Please design the eye that joins a lead's webbing to a snap hook and lets it swivel. The webbing is 19 mm wide and up to 2 mm thick, and is folded round the eye and sewn.

The hook's rear end is one solid piece, already made when the eye goes on. From the front of the hook's barrel, along the swivel axis: a 10.6 mm collar ends 32.1 mm behind; a 6 mm stem runs from there to 39.3 mm; an 8.3 mm head ends at 42.5 mm. The eye must turn freely on the stem, with at most 1 mm of end play, and never come off over the head.

The webbing pulls straight back with 300 N. The eye lives outdoors, in rain and mud, and has to match the hook's bright, silver-coloured look. We need 500,000 a year.

The head is wider than the stem and can't be taken off, so the hole has to change size. I die cast the eye in zinc with a lozenge-shaped hole that passes 8.5 mm, slip it over the head, and press the hub shut to 6.3 mm. Plating, nickel over copper, comes after that.

The head now bears on two lands, about 14 mm² together: 21 MPa at 300 N. The lozenge's corners carry nothing. The hub is 6.7 mm long, which leaves 0.5 mm of end play, and its back is flat to seat the head.

The window is 11.5 mm long, so about 8 mm stays free between head and webbing bar. It is 19.3 mm wide at the bar and narrows toward the hub. The bar is 4.6 by 4.2 mm, with edges rounded to 2 mm for the webbing; it sees 110 MPa at most. Two ramps thicken the bridge toward the hub, where the hole takes metal away.

The part in CadQuery (millimetres):

```python
"""Eye."""

from math import cos, radians, tan
import cadquery as cq

DRAFT = 1.5
BARREL_L = 29
COLLAR_L = 3.1
STEM_L = 7.2
WINDOW_W, WINDOW_L, WINDOW_R, EYE_TAPER = 19.5, 11.5, 0.8, 5.5  # for 19 mm (3/4 in) webbing
END_BAR_W, SIDE_BAR_W, CORNER_R, BAR_R = 4.6, 4.2, 3, 2
BAR_T = 4.2
HUB_L, HUB_R, DOME_R, BLEND_R = 6.7, 0.8, 200, 0.8
HUB = (10.6, 10, 26, 1.5)
HOLE = (6.3, 3.1, 25, 0.4)
COLLAR_BACK = -BARREL_L - COLLAR_L
HUB_FRONT = COLLAR_BACK - (STEM_L - HUB_L) / 2
HUB_BACK = HUB_FRONT - HUB_L
WINDOW_BACK = HUB_BACK - WINDOW_L


def lozenge(thickness, crest_r, angle, end_r):
    """An outline of the hub or its hole: two crests, and four ramps that run toward the side bars."""
    apex = thickness / 2 + crest_r * (1 / cos(radians(angle)) - 1)
    end = apex / tan(radians(angle))
    return (
        cq.Sketch()
        .polygon([(apex, 0), (0, end), (-apex, 0), (0, -end), (apex, 0)])
        .vertices("<X or >X")
        .fillet(crest_r)
        .reset()
        .vertices("<Y or >Y")
        .fillet(end_r)
        .reset()
    )


def make_hole(sizes, length=HUB_L):
    """The hub's hole for the stem, which widens toward the collar."""
    return (
        cq.Workplane("YZ", origin=(HUB_BACK, 0, 0))
        .placeSketch(lozenge(*sizes))
        .extrude(length, taper=-DRAFT)
    )


taper = tan(radians(EYE_TAPER))


def make_plate(end, side, radius):
    """A tapered plate with two round corners at the back: the outside of the bars, or the window."""
    half = [(x, WINDOW_W / 2 + side - (x - WINDOW_BACK) * taper) for x in (WINDOW_BACK - end, -BARREL_L)]
    points = [(x, -z) for x, z in half] + half[::-1]
    outline = cq.Sketch().polygon(points + points[:1]).vertices("<X").fillet(radius).reset()
    return cq.Workplane("XZ", origin=(0, BAR_T / 2, 0)).placeSketch(outline).extrude(BAR_T)


# two ramps up to the hub; its back is the flat seat for the head
bridge = (
    cq.Workplane("YZ", origin=(HUB_BACK, 0, 0))
    .placeSketch(lozenge(*HUB))
    .extrude(HUB_L + 1)
    .faces("<X")
    .edges()
    .fillet(HUB_R)
)

# webbing bar and side bars, round the window
eye = make_plate(END_BAR_W, SIDE_BAR_W, CORNER_R).cut(make_plate(0, 0, WINDOW_R))
eye = eye.faces("|Y").edges("not >X").fillet(BAR_R)


def is_blend(edge):
    """Whether an edge is where the bridge runs into a side bar."""
    center = edge.Center()
    return HUB_BACK - 0.1 < center.x < HUB_FRONT and 8 < abs(center.z) < 10


eye = eye.union(bridge)
eye = eye.edges().filter(is_blend).fillet(BLEND_R)

# bridge and bars end in one face, which swells toward the collar
dome = cq.Workplane(
    cq.Plane(origin=(HUB_FRONT - DOME_R, 0, 0), xDir=(-1, 0, 0), normal=(0, 0, 1))
).sphere(DOME_R)
eye = eye.intersect(dome)
eye = eye.faces("%SPHERE").edges().fillet(HUB_R)
eye = eye.cut(make_hole(HOLE))

result = eye
```
